- Job: closes the round opening in the outer side of a robot's hollow upper arm, at the elbow. Through it a fitter reaches the bolts of the elbow's reducer.
- Opening: bore of 114 mm, 6 mm deep, in a machined face 146 mm across. The part must stay on that face.
- Threads in the arm: four M5, 9 mm deep, on a 130 mm circle, at 45° to the arm's length.
- Loads: none from the drive; only knocks and a fitter's hand.
- Air: metal dust and some spatter.
- It comes off for service and must go back centred, without adjustment.
- 100 a year.

The cover only has to close a hole and find its own centre, so it is a plain disc with a spigot, turned from 6061-T6 aluminium.

The spigot is 113.92 mm across, 0.08 under the bore, and goes in by hand. It is 4 mm long in a bore 6 mm deep, so the rim always seats on the face before the spigot touches bottom.

The rim is 144 mm across. That covers the heads of M5 button screws, which reach 139.5 mm, and stays inside the 146 mm face. Four holes of 5.5 mm lie on the 130 mm circle, outside the spigot.

At 5 mm thick, a 12 mm screw still has 7 mm in its thread. The outer edges have 1 mm chamfers, which also lead the spigot in.

The part in build123d (millimetres):

```python
"""Elbow cover."""

import math
from collections import namedtuple
from build123d import *

LEAD = 0.5  # lead-in chamfer
RAMP, RAMP_L = 1.8, 2.5  # 20 degree lead-in of a bore that an O-ring enters: on its diameter, and its length
SLIP = 0.04
PITCH = {3: 0.5, 4: 0.7, 5: 0.8, 6: 1, 8: 1.25, 10: 1.5, 12: 1.75, 16: 2}
CLEAR = {3: 3.4, 4: 4.5, 5: 5.5, 6: 6.6, 8: 9, 10: 11, 12: 13.5, 16: 17.5}
TAP_DRILL = {3: 2.5, 4: 3.3, 5: 4.2, 6: 5, 8: 6.8, 10: 8.5, 12: 10.2, 16: 14}
WAYS = {"+X": (1, 0, 0), "-X": (-1, 0, 0), "+Y": (0, 1, 0), "-Y": (0, -1, 0), "+Z": (0, 0, 1), "-Z": (0, 0, -1)}


def spot(way, x=0, y=0, z=0, across=None):
    """A work plane at a point, looking out along way."""
    return Plane((x, y, z), WAYS[across or ("+Y" if "X" in way else "+X")], WAYS[way])


def beside(on, u, v, w=0):
    return Plane(on.from_local_coords((u, v, w)), on.x_dir, on.z_dir)


def polar(r, angle):
    return r * math.cos(math.radians(angle)), r * math.sin(math.radians(angle))


def ring(on, pcd, n):
    """Places on a bolt circle: n evenly spaced from half a step off x, or n a list of angles."""
    angles = [(k + 0.5) * 360 / n for k in range(n)] if isinstance(n, int) else n
    return [beside(on, *polar(pcd / 2, a)) for a in angles]


def outline(points, r=0, on=Plane.XY):
    """A polygon with its corners rounded."""
    face = Face(Wire.make_polygon([(*p, 0) for p in points]))
    return on * (face.fillet_2d(r, face.vertices()) if r else face)


def hull(circles, on=Plane.XY):
    """The band round circles (u, v, r) that are listed anticlockwise; one of negative radius presses on it from outside."""
    if len(circles) == 1:
        return beside(on, *circles[0][:2]) * Face(Wire.make_circle(circles[0][2]))
    pairs = list(zip(circles, circles[1:] + circles[:1]))
    normals = [math.atan2(b[1] - a[1], b[0] - a[0]) - math.acos((a[2] - b[2]) / math.dist(a[:2], b[:2])) for a, b in pairs]
    at = lambda c, t: (c[0] + c[2] * math.cos(t), c[1] + c[2] * math.sin(t))
    edges = []
    for (a, b), t, following in zip(pairs, normals, normals[1:] + normals[:1]):
        middle = t + (following - t) % math.tau / 2 - math.pi * (b[2] < 0)
        edges += [Edge.make_line(at(a, t), at(b, t)), Edge.make_three_point_arc(at(b, t), at(b, middle), at(b, following))]
    return on * Face(Wire(edges))


def block(x0, x1, y0, y1, z0, z1):
    return Solid.make_box(x1 - x0, y1 - y0, z1 - z0, Plane((x0, y0, z0)))


def rod(d, w0, w1, on=Plane.XY):
    return Solid.make_cylinder(d / 2, w1 - w0, on.offset(w0))


def prism(face, way):
    return Solid.extrude(face, way)


def half_section(points):
    """The section of a round piece, from points (diameter, z) or (diameter, z, fillet radius)."""
    face = Face(Wire.make_polygon([(d / 2, 0, z) for d, z, *_ in dict.fromkeys(points)]))
    for d, z, r in (p for p in points if len(p) == 3):
        face = face.fillet_2d(r, [face.vertices().sort_by_distance((d / 2, 0, z))[0]])
    return face


def barrel(points, on=Plane.XY):
    """A solid of revolution about on's normal through (diameter, height); its ends are closed."""
    return on * Solid.revolve(half_section([(0, points[0][1]), *points, (0, points[-1][1])]), 360, Axis.Z)


def hexagon(flats, on=Plane.XY):
    return outline([polar(flats / math.sqrt(3), 60 * k) for k in range(6)], 0, on)


Profile = namedtuple("Profile", "outside inside threads", defaults=(None, ()))  # threads: (d, pitch, z0, z1, male)


def steps(z, *lengths, edge=LEAD, bore=False):
    """Points (diameter, z) from z through (diameter, up to z) or cones (diameter, up to z, diameter there), edges broken."""
    points = []
    for d, end, *cone in lengths:
        points += [(d, z), (cone[0] if cone else d, end)]
        z = end
    points = list(dict.fromkeys(points))
    side = -1 if bore else 1
    around = [(points[0][0] - side * 9, points[0][1]), *points, (points[-1][0] - side * 9, points[-1][1])]
    broken = []
    for before, (d, z), after in zip(around, points, around[2:]):
        if edge and d and before[1] == z and after[0] == d and side * (d - before[0]) > 3 * edge:
            broken += [(d - 2 * side * edge, z), (d, z + edge)]
        elif edge and d and after[1] == z and before[0] == d and side * (d - after[0]) > 3 * edge:
            broken += [(d, z - edge), (d - 2 * side * edge, z)]
        else:
            broken.append((d, z))
    return broken


def section_of(profile):
    inside = profile.inside or [(0, profile.outside[0][1]), (0, profile.outside[-1][1])]
    while len(inside) > 2 and inside[0][0] == inside[1][0] == 0 and inside[2][0] == 0:
        inside = inside[:1] + inside[2:]
    return half_section(profile.outside + inside[::-1])


Cut = namedtuple("Cut", "kind name spots d depth above hollow pitch", defaults=(0, 0, 0))


def holes(name, spots, d, depth, above=0):
    return Cut("hole", name, spots, d, depth, above)


def tap_drill(cut):
    return TAP_DRILL[cut.d] if PITCH.get(cut.d) == cut.pitch else cut.d - cut.pitch


def anticlockwise(points):
    area = sum(a[0] * b[1] - a[1] * b[0] for a, b in zip(points, points[1:] + points[:1]))
    return points[::-1] if area < -1e-6 else points


def corners_of(cut):
    """A pocket's corners in its own plane."""
    return anticlockwise([tuple(cut.spots[0].to_local_coords(s.origin))[:2] for s in cut.spots])


def cutters(cut):
    """What a feature takes away."""
    on, d, depth, above = cut.spots[0], cut.d, cut.depth, cut.above
    if cut.kind == "pocket":
        return [prism(hull([(*c, d / 2) for c in corners_of(cut)], on.offset(-depth)), on.z_dir * (depth + above))]
    if cut.kind == "keyway":
        return [on * block(0, cut.hollow, -d / 2, d / 2, -depth, 0)]
    if cut.kind == "socket":
        return [prism(hexagon(d, on), on.z_dir * -depth)]
    if cut.kind == "flats":
        return [rod(cut.hollow, -depth, 0, on) - prism(hexagon(d, on), on.z_dir * -depth)]
    if cut.kind in ("seat", "lead-in"):
        shape = [(d, -depth), (d, -LEAD), (d + 2 * LEAD, 0), (d + 2 * LEAD, above)]
    elif cut.kind == "ring seat":
        shape = [(d, -depth), (d, -RAMP_L), (d + RAMP, 0), (d + RAMP, above)]
    elif cut.kind == "notch":
        shape = [(0, -depth - 0.3 * d), (d, -depth), (d, (d - cut.hollow) / 2), (cut.hollow, 0), (cut.hollow, above)]
    elif cut.kind == "ream":
        shape = [(0, -depth - 0.3 * d), (d, -depth), (d, above)]
    elif cut.kind == "tap":
        core, end = tap_drill(cut), -depth - 2 * cut.pitch
        shape = [(0, end - 0.3 * core), (core, end), (core, -depth), (d, -depth), (d, above)]
    else:
        shape = [(d, -depth), (d, above)]
    return [barrel(shape, s) for s in cut.spots]


def machine(cuts):
    """Cuts the features from the piece that is being built."""
    drilled = [c for c in cuts if c.kind in ("hole", "ream", "tap", "through tap", "notch")]
    for batch in ([c for c in cuts if c not in drilled and c.kind != "edge"], drilled):
        if batch:
            add([tool for cut in batch for tool in cutters(cut)], mode=Mode.SUBTRACT)
    for cut in (c for c in cuts if c.kind == "edge"):
        chamfer(faces().sort_by(cut.spots[0].location.z_axis)[-1].outer_wire().edges(), cut.depth)


COVER_PCD, COVER_T = 130, 5
ELBOW_CAP = Profile(steps(-4, (114 - 2 * SLIP, 0), (144, COVER_T), edge=1))
ELBOW_CAP_CUTS = [holes("screws", ring(spot("+Z", z=COVER_T), COVER_PCD, 4), CLEAR[5], COVER_T)]
profile = ELBOW_CAP
cuts = ELBOW_CAP_CUTS

with BuildPart() as piece:
    revolve(section_of(profile), Axis.Z)
    machine(cuts)

result = piece.part
```
